The steering tiller of our pallet wrapper is a steel channel, open at the back near its top. Please close that opening so that hands can't reach the wiring, but a fitter can still get to the two push buttons.

Measure from the opening's lower end, at the channel's rear edge. The opening is 256 high and 53.9 wide between the side walls. Each wall is 3 thick and has two 4 mm holes, 13 forward of the rear edge, at 85 and 185 up. The buttons are 22 across, at 158 and 206 up; their bodies end 10 forward of the rear edge, and thin cables run past them.

It sees hand pressure and knocks, nothing more. The yearly need is 300.

Since only hands and knocks load it, thin sheet is enough: 1.52 mm S235, laser-cut and folded twice into a shallow channel.

The back lies flush with the tiller's rear edges. Two 20 mm flanges run forward inside its walls, where the four existing holes meet 2.7 mm pilot holes for 3.5 mm tapping screws. These holes are 13 mm along the flange and keep more than 5 mm of metal to its edge. The upper screws fall between the two buttons.

The cover is 254 mm long, which leaves 1 mm at each end. Over the flanges it is 52.9 mm wide, 1 mm less than the opening. At the full 53.9 mm there is no room for paint: the four coats between flanges and walls, at about 0.08 mm each, make it 0.3 mm too wide. The other 0.7 mm allows cover and channel to be folded 0.3 mm out each; the screws draw the flanges to the walls. Behind the buttons, 8.5 mm stays free for cables.

The part in CadQuery (millimetres):

```python
"""Tiller cover. The opening's lower end is at z = 570; y = 0 is the channel's rear edge, and +y is forward."""

import cadquery as cq

T15 = 1.52
T3 = 3.04
BEND_R = 2  # inside radius on the brake

STEM_X = 30
STEM_TOP = 826
STEM_SEAM = 570
COVER_SCREWS = (755, 655)
COVER_X = STEM_X - T3 - 0.5  # half the width over the flanges; 0.5 each side is for paint and the folds' error
COVER_Y = 20
COVER_LENGTH = STEM_TOP - STEM_SEAM - 2

inside = (
    cq.Workplane("XY", origin=(0, T15, STEM_SEAM + 1))
    .box(2 * (COVER_X - T15), COVER_Y - T15, COVER_LENGTH, centered=(True, False, False))
    .edges("|Z and <Y")
    .fillet(BEND_R)
)

screw_holes = (
    cq.Workplane("YZ")
    .pushPoints([(13, z) for z in COVER_SCREWS])
    .circle(2.7 / 2)
    .extrude(COVER_X + 1, both=True)
)

cover = (
    cq.Workplane("XY", origin=(0, 0, STEM_SEAM + 1))
    .box(2 * COVER_X, COVER_Y, COVER_LENGTH, centered=(True, False, False))
    .edges("|Z and <Y")
    .fillet(BEND_R + T15)
    .cut(inside)
    .cut(screw_holes)
)

result = cover
```
